- Holds an action camera in its cradle on a gimbal; the user opens and closes it without tools.
- Datum: the seat under the camera's back.
- Camera: 41 mm across, front face 21 mm above the seat.
- Cradle: two M2 threads, 46.6 mm apart and astride the camera, open at 4 mm above the seat and run 5.5 mm down.
- Thumb screws: M2, 25 mm under the head, threaded over the last 12 mm, with a 1.5 mm waist above. They must stay with this part when it is off.
- Load: 20 N from a hand that pulls the camera outward.
- Flown, so light; used outdoors in dry weather.
- 5,000 a year.

A light beam across the camera's front does the job. It is milled from 6061-T6 and anodised, 4.4 mm wide and 2.6 mm thick. With 20 N at mid-span it sees 47 MPa (20 × 46.6 / 4 / 4.96 mm³) and bends by about 0.1 mm.

At each end a 5.2 mm eye takes a screw. The eyes are 7 mm high and reach 4.4 mm down beside the camera, with 0.2 mm to spare on each side, so the bar can't slip sideways. They end well above the cradle, so the screws press the bar on the camera and not on the cradle.

Both eyes are tapped M2. The thread of a thumb screw is wound through once; its waist then turns freely in the eye, and the screw can't drop out. With the camera in place the screws reach 5.4 mm into the cradle's threads. The eyes run into the bar with rounded corners.

The part in CadQuery (millimetres):

```python
"""Clamp bar, drawn outer face down.

z = 0 is the face under the screws' heads, 23.6 mm above the camera's seat; z runs toward the cradle.
"""

import cadquery as cq

M2 = 2
NECK_BLEND = 3.2
EYE_SPAN = 46.6
BAR_W, BAR_T, BAR_EYE_D, BAR_EYE_H = 4.4, 2.6, 5.2, 7


def both(x, y):
    return [(x, y), (-x, y)]


def eyes(diameter, height):
    return cq.Workplane("XY").pushPoints(both(EYE_SPAN / 2, 0)).circle(diameter / 2).extrude(height)


bar = (
    cq.Workplane("XY")
    .rect(EYE_SPAN, BAR_W)
    .extrude(BAR_T)
    .union(eyes(BAR_EYE_D, BAR_T))
    .edges("|Z")
    .filter(lambda e: abs(abs(e.Center().y) - BAR_W / 2) < 0.01)
    .fillet(NECK_BLEND)
    .union(eyes(BAR_EYE_D, BAR_EYE_H))
    .cut(eyes(M2, BAR_EYE_H))  # tapped: the waist of a thumb screw turns in it, and stays captive
)

result = bar
```
